We need a stand for a 6.5 kg motor that runs at 1,725 rpm over the electrics of a bench machine. Datum: the bed's top, below the middle of the motor's four M6 foot threads at x = ±44.5, y = ±21.5. The motor's foot is at z = 140.

A belt pulls the motor toward −x with 200 N at y = −86.5, z = 207. The stand must slide 5 mm toward −x to fit the belt and 11 mm the other way to tension it, pushed by a screw that bears on it at x = −54, y = −82, z = 16. The bed has M5 threads at x = ±33, y = −98.5 and 85.5.

Electrics up to 30 high fill y = −78 to 66 underneath; they need air, and low-voltage leads leave toward −y. The motor's 12 mm cable gland points down at (−35, 45), and its 7 mm cord needs a clip on the way. A circuit board begins at y = −109 and the side wall at 93.5. 150 a year.

The stand must straddle the electrics, so it is a top hat folded from one 108 mm wide strip of S235, laser-cut and zinc plated. The legs are 147 mm apart inside, from y = −80 to 67, and the 22 mm feet end short of board and wall.

Stiffness sets the thickness. The motor turns at 1,725 / 60 = 29 Hz. I estimate that it sways on 4 mm legs at 45 Hz, still to be tested. In 3 mm that falls by (3/4)^1.5 to 29 Hz, right on the motor's speed.

The belt pulls almost in the plane of the −y leg, where the sheet is stiff. That leg has a window 64 × 80 mm for air and leads; the other has one of 64 × 36, and a thread above it for the cord's clip.

The feet have slots 16 mm between centres, set 3 mm toward −x to give 5 one way and 11 the other. A 14 mm hole in the top passes the gland.

The model, in FreeCAD:

```python
"""Motor bridge, drawn where it stands in the machine: the brief's datum lies at (325, 59, 22), and the axes run the same way."""

import FreeCAD as App
import Part
from FreeCAD import Vector

X, Y, Z = Vector(1, 0, 0), Vector(0, 1, 0), Vector(0, 0, 1)
BOTH = (-1, 1)

CLEAR = {3: 3.4, 4: 4.5, 5: 5.5, 6: 6.6, 8: 9}
FOOT_H = 12
BED_T = 10
BED_Z = FOOT_H + BED_T
BRUSH_X = 325
BRUSH_Z = 229
MOTOR_L = 146
MOTOR_FACE = -14
MOTOR_HEIGHT = 67
MOTOR = App.Placement(Vector(BRUSH_X, MOTOR_FACE, BRUSH_Z), App.Rotation(X, 90))
MOTOR_FEET = [(s * 44.5, -MOTOR_L / 2 + t * 21.5) for s in BOTH for t in BOTH]  # NEMA 42 foot
MOTOR_GLAND, GLAND_D = MOTOR.multVec(Vector(-35, -75, -118)), 12  # its mouth, under the bridge's top
BRIDGE_X, BRIDGE_Y, BRIDGE_FOOT, BRIDGE_TOP = (271, 379), (-25, 130), 22, BRUSH_Z - MOTOR_HEIGHT
BRIDGE_SHIFT = (-5, 11)  # forward to roll the belt on, back to tension it: 21 mm of belt beyond its nominal length
BRIDGE_T = 4  # by estimate, still to be tested, the motor sways on it at 45 Hz, well above its speed
BRIDGE_SCREWS = [(x, y + s * 14.5) for s, y in zip(BOTH, BRIDGE_Y) for x in (292, 358)]
MOTOR_BOLTS = [MOTOR.multVec(Vector(x, -MOTOR_HEIGHT - BRIDGE_T, z)) for x, z in MOTOR_FEET]
CORD_D = 7
CORD_CLIP = Vector(MOTOR_GLAND.x, BRIDGE_Y[1] - BRIDGE_T, 108)


def rounded(corners):
    """A face through square corners, each given as a point and its radius."""
    arcs = []
    for i, (p, r) in enumerate(corners):
        before = (p - corners[i - 1][0]).normalize()
        after = (corners[(i + 1) % len(corners)][0] - p).normalize()
        start, end = p - before * r, p + after * r
        centre = start + after * r
        middle = centre + (p - centre).normalize() * r if r else p
        arcs.append((start, middle, end))
    edges = []
    for i, (start, middle, end) in enumerate(arcs):
        if corners[i][1]:
            edges.append(Part.Arc(start, middle, end).toShape())
        edges.append(Part.LineSegment(end, arcs[(i + 1) % len(arcs)][0]).toShape())
    return Part.Face(Part.Wire(edges))


def slot(x, y, z, length, d):
    """A slot along x, with its length between the centres of its ends."""
    a, b, r = x - length / 2, x + length / 2, d / 2
    return Part.Face(Part.Wire([
        Part.LineSegment(Vector(a, y - r, z), Vector(b, y - r, z)).toShape(),
        Part.Arc(Vector(b, y - r, z), Vector(b + r, y, z), Vector(b, y + r, z)).toShape(),
        Part.LineSegment(Vector(b, y + r, z), Vector(a, y + r, z)).toShape(),
        Part.Arc(Vector(a, y + r, z), Vector(a - r, y, z), Vector(a, y - r, z)).toShape(),
    ]))


(x0, x1), (y0, y1), low, t = BRIDGE_X, BRIDGE_Y, BED_Z + BRIDGE_T, BRIDGE_T

# folded sheet: the inside radii equal its thickness
section = [
    (y1 + BRIDGE_FOOT, low, 0),
    (y1, low, t),
    (y1, BRIDGE_TOP, 2 * t),
    (y0, BRIDGE_TOP, 2 * t),
    (y0, low, t),
    (y0 - BRIDGE_FOOT, low, 0),
    (y0 - BRIDGE_FOOT, BED_Z, 0),
    (y0 + t, BED_Z, 2 * t),
    (y0 + t, BRIDGE_TOP - t, t),
    (y1 - t, BRIDGE_TOP - t, t),
    (y1 - t, BED_Z, 2 * t),
    (y1 + BRIDGE_FOOT, BED_Z, 0),
]
bridge = rounded([(Vector(x0, y, z), r) for y, z, r in section]).extrude(X * (x1 - x0))

cuts = []
for x, y in BRIDGE_SCREWS:
    face = slot(x - sum(BRIDGE_SHIFT) / 2, y, BED_Z, BRIDGE_SHIFT[1] - BRIDGE_SHIFT[0], CLEAR[5])
    cuts.append(face.extrude(Z * t))

for y, height in ((y0 + t, 80), (y1, 36)):  # air passes through both legs, and the 24 V leads through the one on the -y side
    left, right = sum(BRIDGE_X) / 2 - 32, sum(BRIDGE_X) / 2 + 32
    bottom = BED_Z + 32
    top = bottom + height
    corners = [(left, bottom), (right, bottom), (right, top), (left, top)]
    cuts.append(rounded([(Vector(x, y, z), 12) for x, z in corners]).extrude(Y * -t))

for p in MOTOR_BOLTS:
    cuts.append(Part.makeCylinder(CLEAR[6] / 2, t, p, Z))
cuts.append(Part.makeCylinder((GLAND_D + 2) / 2, t, Vector(MOTOR_GLAND.x, MOTOR_GLAND.y, BRIDGE_TOP - t), Z))
cuts.append(Part.makeCylinder(4 / 2, t, CORD_CLIP + X * (CORD_D / 2 + 8), Y))

result = bridge.cut(cuts)
Part.show(result)
```
